A 1/14 loader bucket needs a small raised pad on the outside of each flat side plate, as a scale detail.

- The side plate is 1.5 mm mild steel, painted after everything is joined to it.
- Datum: the plate's upper rear corner. The pad must lie between 5 and 30 mm ahead of it and between 5 and 30 mm below it.
- It may stand out 1.5 mm at most, so that the guards on the plate's front edge touch a wall before it does.
- It carries no working load, but sand rubs along it and it must not come off.
- It must read as a separate plate from a metre away.
- 600 a year are needed.

Nothing loads this pad, so only its look and its hold on the bucket matter. It is a plain rectangle, 11 × 13 mm, laser-cut from 0.8 mm DC01 sheet. That thickness casts a visible edge under paint and stays well below the 1.5 mm limit, so the front guards rub first.

Steel lets it be laser-welded to the side plate before painting. It then has no screw or glue line for damp sand to work at, and paint covers the joint.

The corners are rounded to 1 mm, because paint pulls thin on a sharp corner and would wear through there first. The pad is flat and symmetrical, so the same piece serves both sides of the bucket.

The model, in FreeCAD:

```python
"""Side pad. y runs to the loader's tail and z up, from the floor under its steering hinge: the side plate's upper rear corner is at y = -355, z = 109. x runs to the left, from the left plate's outer face."""

import FreeCAD as App
import Part
from FreeCAD import Vector

TRIM = 0.8


def make_side_pad():
    pad = Part.makeBox(TRIM, -370 + 381, 99 - 86, Vector(0, -381, 86))
    corners = [e for e in pad.Edges if abs(e.Length - TRIM) < 1e-6]
    return pad.makeFillet(1, corners)


result = make_side_pad()
Part.show(result)
```
